This is the floor and side walls of a benchtop gel imager. A lamp drawer runs in it and a dark cabinet stands on top. Sizes are from the rear edge, centre line and underside.

- Two drawer slides, 250 x 35 x 12.7 mm, lie on the floor 135 mm either side. Their screws are at 72 and 232 mm, their front ends at 281 mm. The moving members start 5.5 mm above the floor.
- The drawer front, 356 mm wide, presses a foam ring against the mouth to keep room light out. The drawer behind it is 332 mm wide over its screw heads; its underside is 13.9 mm up.
- A deck 353.6 mm wide and 1.2 mm thick closes the top, flush at 87 mm. Its front edge turns down 8 mm over a width of 335.6 mm, and is the foam's face on the fourth side of the mouth.
- A partition has two 12 x 1.2 mm tabs at 29.4 mm, 100 mm either side.
- The rear panel takes two M4 screws at 11 mm, 100 mm either side.
- It carries a 17.5 kg instrument, and 50 N on the open drawer 273 mm ahead of the mouth.
- Hands reach the edges. 300 a year.

The base has to carry the slides, give the foam a face to press on and hold the deck. At 300 a year, laser-cut and bent DC01 steel needs no dedicated tools. Floor and both walls are one 1.21 mm sheet.

Flanges 10 mm wide turn in round three sides of the mouth, because bare sheet would offer the foam only a 1.2 mm edge. They leave 336 mm between them, so the 332 mm drawer passes with about 2 mm each side. The lower one ends 3.9 mm under the drawer.

That lower flange stands 8.8 mm above the floor and would block the slides' moving members, which start at 5.5 mm. Two notches 36 mm wide let the 35 mm slides through.

The side flanges stop 1.2 mm below the wall tops, so the deck's front corners rest on them and lie flush. The flange corners are mitred with a 0.2 mm gap for welding. Two slots place the partition's tabs and are welded shut. Long cut edges are broken 0.3 mm for the hands.

The part in FreeCAD (millimetres):

```python
"""Base. The front faces +x; the origin lies on the centre line, 152 mm ahead of the rear edge and 10 mm below the underside."""

import FreeCAD as App
import Part
from FreeCAD import Vector

T = 1.21
BEND = 1.5
CORNER, SEAM = T + BEND, 0.2
EDGE_BREAK = 0.3  # brushed on the panels whose cut edges a hand meets
M4_CLEAR = 4.5
SIDES = (-1, 1)
REAR = -152
HALF = 178  # width
FLOOR = 10
DECK = 97
BASE_FRONT = 129
BULKHEAD_STEP = (-122, 25.5)
TAB = 12
TAB_Y = 100
LAND = 10
SLIDE = (250, 35, 12.7)
SLIDE_Y = 135

SLIDE_XS = (-80, 80)
SLIDE_SCREWS = [Vector(x, s * SLIDE_Y, FLOOR) for x in SLIDE_XS for s in SIDES]
PANEL_SCREWS = [Vector(REAR + 11, s * 100, FLOOR) for s in SIDES]


def folded(points, thick=T, bend=BEND):
    """Section of a bent sheet with square corners that lies on the inner side of points."""
    paths, starts, tips = [], [], []
    for depth in (0, thick):
        radius = bend + thick - depth
        last = points[0] + (points[2] - points[1]).normalize() * depth
        starts.append(last)
        path = []
        for a, b, c in zip(points, points[1:], points[2:]):
            u = (b - a).normalize()
            v = (c - b).normalize()
            centre = b + (v - u) * (bend + thick)
            start = centre - v * radius
            middle = centre + (u - v).normalize() * radius
            end = centre + u * radius
            path.append(Part.LineSegment(last, start).toShape())
            path.append(Part.Arc(start, middle, end).toShape())
            last = end
        tip = points[-1] - u * depth
        path.append(Part.LineSegment(last, tip).toShape())
        tips.append(tip)
        paths.append(path)
    outer, inner = paths
    tip_edge = Part.LineSegment(*tips).toShape()
    start_edge = Part.LineSegment(*starts).toShape()
    return Part.Face(Part.Wire(outer + [tip_edge] + inner[::-1] + [start_edge]))


def centred_box(length, width, height, centre=Vector(0, 0, 0)):
    return Part.makeBox(length, width, height, centre - Vector(length / 2, width / 2, height / 2))


def holes(places, d, depth=12):
    return [Part.makeCylinder(d / 2, depth, place) for place in places]


def cut_edges(panel):
    """Both rims of the long cut faces; screw holes, tab slots and short edges stay as cut."""
    rims = []
    for edge in panel.Edges:
        if edge.Length <= 2 * LAND:
            continue
        c = edge.CenterOfMass
        if (
            abs(c.x - REAR) < 0.01
            or abs(c.z - DECK) < 0.01
            or abs(abs(c.y) - (HALF - LAND)) < 0.01  # ends of the jambs
            or abs(c.z - (FLOOR + LAND)) < 0.01  # top of the front land
            or abs(c.x - (BASE_FRONT - CORNER - 0.5)) < 0.01  # back of the slides' notches
        ):
            rims.append(edge)
    return rims


def tab_slots(x, z):
    """They place the bulkhead, and are welded shut with its tabs."""
    return [centred_box(T + SEAM, TAB + SEAM, 2 * T, Vector(x - T / 2, s * TAB_Y, z)) for s in SIDES]


brushed = True

tray = folded([
    Vector(REAR, -HALF, DECK),
    Vector(REAR, -HALF, FLOOR),
    Vector(REAR, HALF, FLOOR),
    Vector(REAR, HALF, DECK),
]).extrude(Vector(BASE_FRONT - CORNER - REAR, 0, 0))

# Mitred lands for the drawer's seal, notched for the slides
y = CORNER - HALF
lands = [folded([
    Vector(0, y, FLOOR),
    Vector(BASE_FRONT, y, FLOOR),
    Vector(BASE_FRONT, y, FLOOR + LAND),
]).extrude(Vector(0, 2 * (HALF - CORNER), 0))]
z = FLOOR + CORNER
for s in SIDES:
    jamb = folded([
        Vector(0, s * HALF, z),
        Vector(BASE_FRONT, s * HALF, z),
        Vector(BASE_FRONT, s * (HALF - LAND), z),
    ])
    lands.append(jamb.extrude(Vector(0, 0, DECK - T - FLOOR - CORNER)))
base = tray.multiFuse(lands).removeSplitter()

cuts = []
for s in SIDES:
    mitre = centred_box(2 * T, SEAM, 4 * LAND)
    mitre.Placement = App.Placement(Vector(BASE_FRONT, s * HALF, FLOOR), App.Rotation(Vector(1, 0, 0), s * 45)) * mitre.Placement
    cuts.append(mitre)
    cuts.append(centred_box(2 * CORNER + 1, SLIDE[1] + 1, 2 * LAND, Vector(BASE_FRONT, s * SLIDE_Y, FLOOR)))
cuts += holes(SLIDE_SCREWS + PANEL_SCREWS, M4_CLEAR)
cuts += tab_slots(BULKHEAD_STEP[0], FLOOR)
base = base.cut(cuts)

if brushed:
    base = base.makeChamfer(EDGE_BREAK, cut_edges(base))  # not at the mitres, which are welded shut

result = base
Part.show(result)
```
